A filament feeder grips its filament between a fixed wheel and one on this lever; a thumb opens it for loading.

Datum: pivot axis, running along y; x points away from the filament, z up. y = 0 is the filament's plane.

- Pivot: fixed 3 mm pin. Walls stand at y = −6.2 and 7; near the pivot, a fixed lug takes y = 4.5 to 7. The lug and the wall at −6.2 end at z = 3.4; above that, only the tower carries this wall on, at x below −3.6.
- Wheel: 8 mm diameter, 9.5 mm over its teeth, from y = −3 to 4.5, on a 3 × 12 mm pin at x = −2.95, z = 9.5.
- Spring: 12 N toward −x while gripping and 26 N at full opening, 5.4 mm outside, around a fixed M3 screw at y = −5.6, z = 22.5. Its seat is at x = 1.4.
- A fixed tower face lies at x = −3.6; the lever must not touch it while gripping. Between the walls, the tower is hollowed by a 10.6 mm bore around the wheel's axis, and cut back to x = −4 below that axis.
- Opening angle: 6°, by a thumb from above, with less than 20 N.
- Moves with the print head. 200 a year.

The spring acts 22.5 mm from the pivot and the wheel 9.5 mm, so 12 N becomes 28 N of grip. A thumb tab, centred 36.5 mm up, starts to open it at 7.4 N and needs 26 × 22.5 / 36.5 = 16 N at 6°.

Sintered PA12 keeps the lever light and allows the enclosed wheel room. A 2.1 mm strap remains beside the wheel. Taken alone, it sees 12 × 13 / 9.7 = 16 MPa, well under nylon's yield near 45 MPa.

The body is 12.6 mm wide, with 0.3 mm play at each wall. It is cut back around the fixed lug. The wheel has 0.3 mm at each end, and its pin presses into a reamed 2.9 mm bore. A 0.6 mm floor keeps the pin in at one end. At the other, the tower overlaps it by 0.85 mm while gripping; at 6° the pin stands 0.2 mm clear of the tower, and its press fit alone holds it.

The pivot bore is 3.3 mm, for free movement. The spring screw passes an upright slot, 3.4 × 4.6 mm, so it does not bind as the lever swings. The tip stays 1 mm off the tower, and the wheels alone set the gap.

The model, in build123d:

```python
"""Lever. The pivot's axis lies at x = 7.2, z = 28.5, and the filament's plane at y = -29."""

from build123d import *

CUT = Mode.SUBTRACT
CLEAR = {2: 2.4, 2.5: 2.9, 3: 3.4, 4: 4.5, 5: 5.5}  # ISO 273 medium
MODULE = 0.5
WHEEL_TEETH = 17
FEED_H, WHEEL_X, WHEEL_D = 38, MODULE * WHEEL_TEETH / 2, 8
HOUSING_Y = -22
WHEEL_TEETH_Y = (-27, -24.5)
IDLE_WHEEL_END = -32
PRESS = 0.1
WHEEL_PIN_L = 12
WHEEL_PIN_FLOOR = 0.6
PRINT_PLAY = 0.3
TOWER_X = (-10.5, 3.6)
LEVER_PIVOT, LEVER_R, LEVER_TIP_X, LEVER_TOP = (7.2, 28.5), 3.4, (TOWER_X[1] + 1, 8.6), 56  # the tip stands clear, so that the wheels themselves set their gap
TAB_Y, TAB_TOP = (-45, -34), 70  # a thumb opens the lever here
SPRING_AT = (-34.6, 51)  # y and height


def block(x, y, z, mode=Mode.ADD):
    """A box between three pairs of coordinates."""
    with Locations((min(x), min(y), min(z))):
        Box(abs(x[1] - x[0]), abs(y[1] - y[0]), abs(z[1] - z[0]), align=Align.MIN, mode=mode)


def rounds(axis, points, d, span, mode=Mode.ADD):
    """Cylinders along an axis over a span; the points give the other two coordinates."""
    k = "XYZ".index(axis)
    with Locations(*[(*p[:k], sum(span) / 2, *p[k:]) for p in points]):
        Cylinder(d / 2, abs(span[1] - span[0]), rotation=((0, 90, 0), (90, 0, 0), (0, 0, 0))[k], mode=mode)


def holes(axis, points, d, span):
    rounds(axis, points, d, span, CUT)


def across(y):
    """The upright sketch plane at y, with x to the right; it extrudes toward the front."""
    return Plane.XZ.offset(-y)


def outline(points, radius=0):
    with BuildSketch(mode=Mode.PRIVATE) as shape:
        add(Face(Wire.make_polygon(points)))
        if radius:
            fillet(shape.vertices(), radius)
    return shape.sketch


LEVER_Y = (HOUSING_Y - PRINT_PLAY - WHEEL_PIN_FLOOR - WHEEL_PIN_L, HOUSING_Y - PRINT_PLAY)
LUG_Y = WHEEL_TEETH_Y[1]

(x, h), (near, far) = LEVER_PIVOT, LEVER_TIP_X
with BuildPart() as lever:
    with BuildSketch(across(LEVER_Y[1])):
        with Locations(LEVER_PIVOT, (WHEEL_X, FEED_H)):
            Circle(LEVER_R)
        add(outline([(x - 3, h), (x + LEVER_R, h), (x + LEVER_R, h + 4.5), (11.6, FEED_H - 2), (11.6, FEED_H + 5), (far, FEED_H + 9), (far, LEVER_TOP), (near, LEVER_TOP), (near, FEED_H), (x - 3, FEED_H)]))
    extrude(amount=LEVER_Y[1] - LEVER_Y[0])
    with BuildSketch(Plane.YZ.offset(near)):  # the spring's seat and the thumb tab
        add(outline([(SPRING_AT[0] - 4, SPRING_AT[1] - 4), (SPRING_AT[0] + 4, SPRING_AT[1] - 4), (SPRING_AT[0] + 4, LEVER_TOP), (TAB_Y[1], LEVER_TOP + 4), (TAB_Y[1], TAB_TOP),
                     (TAB_Y[0], TAB_TOP), (TAB_Y[0], LEVER_TOP)], 1.5))
    extrude(amount=far - near, dir=(1, 0, 0))
    block((0, 12), (LUG_Y - PRINT_PLAY, LEVER_Y[1]), (h - LEVER_R, h + LEVER_R + 2.6), CUT)
    holes("Y", [(WHEEL_X, FEED_H)], WHEEL_D + 2.4, (IDLE_WHEEL_END - PRINT_PLAY, WHEEL_TEETH_Y[1] + PRINT_PLAY))
    holes("Y", [(WHEEL_X, FEED_H)], 3 - PRESS, (LEVER_Y[0], LEVER_Y[1] - WHEEL_PIN_FLOOR))
    holes("Y", [LEVER_PIVOT], 3 + PRINT_PLAY, LEVER_Y)
    with BuildSketch(Plane.YZ.offset(near)):
        with Locations(SPRING_AT):
            SlotOverall(4.6, CLEAR[3], rotation=90)
    extrude(amount=far - near, mode=CUT)

result = lever.part
```
